Our classroom robot sees with an ultrasonic module, whose two round cans look like eyes. We want a cat's face with ears round them, which a teacher can swap without tools.

The datum is the point midway between the cans, on the front of the module's board. The cans are 16 mm across and 12 mm long, at x = ±13. A crystal, 11 × 4.5 mm and 3.4 mm high, sits at y = 7.7. A row of solder joints, 9.3 mm long and 1.7 mm high, stands 0.9 mm proud at y = −8.4. The face should lie flat on the board and leave the cans' mouths open.

The robot's deck is at y = −18.2, and under the face solder joints stand 1.5 mm out of it, at x = ±7.2 and ±9.8. An infrared receiver, 6 mm wide, stands on the deck at x = 0, from 5 to 10.7 mm in front of the module's board, and reaches up to y = −7.3. The module plugs into a socket on the deck and lifts straight out. Nothing may rise above y = 40. The only loads are handling and the face's own weight. 5,000 a year, at the lowest cost.

Lowest cost and easy swapping point to 0.5 mm card, cut in one stroke on a steel-rule die and inked dark grey. Nothing else fastens it: the two eye holes are 15.7 mm, 0.3 mm under the cans, so the card grips as it is pushed on. It will loosen with use, and then a new card goes on. The receiver stands in the way of a card that slides along the cans, so the teacher first switches the robot off and lifts the module out of its socket, by hand.

To lie flat, it needs openings over what stands out. A slot of 11.8 × 5.3 mm clears the crystal by 0.4 mm all round, and one of 11.8 × 4 mm clears the solder joints. The narrowest webs between slots and eyes are about 1.6 mm.

The face is an ellipse of 50.8 × 38.6 mm, set 2.3 mm high, so that its lower edge stays 1.2 mm over the deck, and 0.4 mm clear of the deck's solder joints. The ears reach y = 30, with rounded tips that don't fray.

The part in CadQuery (millimetres):

```python
"""Face card."""

import cadquery as cq

EYE_D = 16
EYE_APART = 26
CRYSTAL_UP = 7.7
CARD_T, CARD_GRIP, FACE_W, FACE_H, FACE_UP = 0.5, 0.3, 50.8, 38.6, 2.3
EAR_OUTER = [(22.5, 8.4), (25.05, 19.6), (23.9, 30.4)]  # root, widest place and tip, from the cans' line
EAR_INNER = [(13.6, 26.9), (5, 20)]
BROW_SLOT, MOUTH_SLOT, MOUTH_DOWN = (11.8, 5.3), (11.8, 4), 7.6

ear = (
    cq.Workplane("XY")
    .moveTo(*EAR_OUTER[0])
    .threePointArc(*EAR_OUTER[1:])
    .threePointArc(*EAR_INNER)
    .close()
    .extrude(CARD_T)
    .edges("|Z")
    .edges(">Y")
    .fillet(0.8)
)
mouth = cq.Sketch().rect(*MOUTH_SLOT).vertices().fillet(1)

card = (
    cq.Workplane("XY")
    .pushPoints([(0, FACE_UP)])
    .ellipse(FACE_W / 2, FACE_H / 2)
    .extrude(CARD_T)
    .union(ear)
    .union(ear.mirror("YZ"))
    .pushPoints([(-EYE_APART / 2, 0), (EYE_APART / 2, 0)])
    .circle((EYE_D - CARD_GRIP) / 2)
    .cutBlind(CARD_T)
    .pushPoints([(0, CRYSTAL_UP)])
    .slot2D(*BROW_SLOT)
    .cutBlind(CARD_T)
    .pushPoints([(0, -MOUTH_DOWN)])
    .placeSketch(mouth)
    .cutBlind(CARD_T)
)

result = card
```
